This is the bed of an electric cylinder, 1,000 a year, used indoors. Sizes are from its underside, mid-plane and front end.

Two hardened tracks, 736 mm long, lie 15 to 19 mm each side at heights 6 to 14, with 1.3 mm bevels on their inner edges; they are made 8.04 mm high and pressed in, and their raceways are ground in place. Between them runs a carriage foot 29 mm wide, its bottom at 6, which can push up or down with 710 N. End plates stand 737 mm apart, each held by M4 screws 22.5 mm aside at heights 5.5 and 15.5, with 3 mm dowels at 10.5. A cover stands 16.8 to 18.3 mm aside at height 20. The machine's screws, M4 from below or M3 from above, lie 22 mm aside at 41 mm, then every 100 from 115 to 715; its 3 mm pins stand in one of these rows at 165 and 665. Width may reach 65 mm.

The section is constant over 737 mm, so 6063-T6 is extruded, and only sole, track seats, ends and holes are machined. The body is 54 x 20 mm. Its channel is 31 mm wide with the floor at 5 mm, which leaves the carriage foot 1 mm at each side and below.

Each seat is 8 mm high. Straight lips above and below its mouth let the track in, and are then rolled 0.8 mm over the bevels, so the track cannot come out toward the carriage. A relief 24 mm wide and 0.6 deep makes the sole rest on two outer strips, which also steady it on the grinder.

The machine holes are tapped M4 for 10 mm from below and drilled through at 3.3 mm, so an M3 screw passes from above. Only 1 mm of metal stays between these threads and the track seats.

The part in FreeCAD (millimetres):

```python
"""Base."""

import math

import FreeCAD as App
import Part
from FreeCAD import Vector

WIDTH = 54
BASE_L = 737
LEAD_IN = 0.5  # default chamfer in seat(); the dowel holes take DOWEL_LEAD_IN instead
PITCH = {2: 0.4, 2.5: 0.45, 3: 0.5, 4: 0.7}
END_SCREW_X, END_SCREW_ZS = 22.5, (5.5, 15.5)
END_SCREWS = [(s * END_SCREW_X, z) for s in (-1, 1) for z in END_SCREW_ZS]
END_THREAD = (9, 11.5)  # tapped, drilled
DOWEL_D = 3
DOWEL_IN = 6
DOWEL_LEAD_IN = 0.3
DOWELS = [(s * END_SCREW_X, sum(END_SCREW_ZS) / 2) for s in (-1, 1)]
BASE_H = 20
FLOOR_Z = 5
WALL_X, WALL_STEP_X, WALL_STEP_Z = 15.5, 16.5, 15.5  # inside of the channel
SIDE_RECESS, SIDE_RECESS_ZS = 0.7, (4.7, 14.8)
SOLE_RELIEF_W, SOLE_RELIEF = 24, 0.6
PROFILE_R = 0.3
MOUNT_X, MOUNT_PITCH = 22, 100
MOUNT_YS = [41] + [115 + MOUNT_PITCH * k for k in range(7)]
MOUNT_THREAD = 10  # M4 from below
PIN_YS, PIN_DEPTH = (165, 665), 5  # 3 H7 datum holes in the underside
ROW_Z = 10
TRACK_X, TRACK_T, TRACK_H = 15, 4, 8
TRACK_BEVEL = 1.3  # the base's lips are rolled over these bevels
LIP = TRACK_X + TRACK_BEVEL - WALL_X


def both_sides(half):
    """A whole outline from its right half, listed from the bottom up."""
    return half + [(-x, *rest) for x, *rest in reversed(half)]


def rounded_outline(corners):
    """A face from corners (x, z, radius), listed anticlockwise."""
    points = [Vector(x, 0, z) for x, z, _ in corners]
    starts, arcs, ends = [], [], []
    for i, (_, _, radius) in enumerate(corners):
        p = points[i]
        if not radius:
            starts.append(p)
            arcs.append(None)
            ends.append(p)
            continue
        before = (points[i - 1] - p).normalize()
        after = (points[(i + 1) % len(points)] - p).normalize()
        half_angle = before.getAngle(after) / 2
        setback = radius / math.tan(half_angle)
        middle = (before + after).normalize() * (radius / math.sin(half_angle) - radius)
        starts.append(p + before * setback)
        ends.append(p + after * setback)
        arcs.append(Part.Arc(starts[-1], p + middle, ends[-1]).toShape())
    edges = []
    for i, arc in enumerate(arcs):
        if arc:
            edges.append(arc)
        edges.append(Part.LineSegment(ends[i], starts[(i + 1) % len(starts)]).toShape())
    return Part.Face(Part.Wire(edges))


def tapped_hole(d, tapped, drilled, mouth, inward):
    thread = Part.makeCylinder(d / 2, tapped, mouth, inward)
    core = Part.makeCylinder((d - PITCH[d]) / 2, drilled, mouth, inward)
    return thread.fuse(core).removeSplitter()


def seat(d, depth, mouth, inward, lead_in=LEAD_IN):
    """A bore with a chamfered mouth, inward from the mouth."""
    bore = Part.makeCylinder(d / 2, depth, mouth, inward)
    if lead_in:
        chamfer = Part.makeCone(d / 2 + lead_in, d / 2, lead_in, mouth, inward)
        bore = bore.fuse(chamfer).removeSplitter()
    return bore


def base_outline(rolled=True, stock=0):
    """The base's section. Until the tracks are in, its lips stand straight; with stock on sole and seats it is the extrusion."""
    r, w, low, high = PROFILE_R, WIDTH / 2, *SIDE_RECESS_ZS
    back, under, over = TRACK_X + TRACK_T - stock, ROW_Z - TRACK_H / 2 + stock, ROW_Z + TRACK_H / 2 - stock
    if rolled:
        lips = [(WALL_X, over - LIP, 0), (WALL_X + LIP, over, 0)], [(WALL_X + LIP, under, 0), (WALL_X, under + LIP, 0), (WALL_X, FLOOR_Z, r)]
    else:
        bead = WALL_X - LIP**2 / 2
        lips = [(WALL_X, over + 1 + stock, 0), (bead, over + 1 + stock, 0), (bead, over, 0)], [(bead, under, 0), (bead, FLOOR_Z, r)]
    return both_sides([
        (SOLE_RELIEF_W / 2, SOLE_RELIEF, r), (SOLE_RELIEF_W / 2, -stock, 0), (w, -stock, 0),
        (w, low, r), (w - SIDE_RECESS, low, r), (w - SIDE_RECESS, high, r), (w, high, r), (w, BASE_H, 2 * r),
        (WALL_STEP_X, BASE_H, r), (WALL_STEP_X, WALL_STEP_Z, r), (WALL_X, WALL_STEP_Z, r),
        *lips[0], (back, over, 0), (back, under, 0), *lips[1],
    ])


rolled = True

base = rounded_outline(base_outline(rolled)).extrude(Vector(0, BASE_L, 0))

up = Vector(0, 0, 1)
holes = [
    tapped_hole(4, MOUNT_THREAD, BASE_H + 1, Vector(s * MOUNT_X, y, 0), up)
    for s in (-1, 1) for y in MOUNT_YS
]
holes += [Part.makeCylinder(DOWEL_D / 2, PIN_DEPTH, Vector(MOUNT_X, y, 0), up) for y in PIN_YS]
for end_y, inward in ((0, Vector(0, 1, 0)), (BASE_L, Vector(0, -1, 0))):
    holes += [tapped_hole(4, *END_THREAD, Vector(x, end_y, z), inward) for x, z in END_SCREWS]
    holes += [seat(DOWEL_D, DOWEL_IN, Vector(x, end_y, z), inward, DOWEL_LEAD_IN) for x, z in DOWELS]

result = base.cut(holes).removeSplitter()
Part.show(result)
```
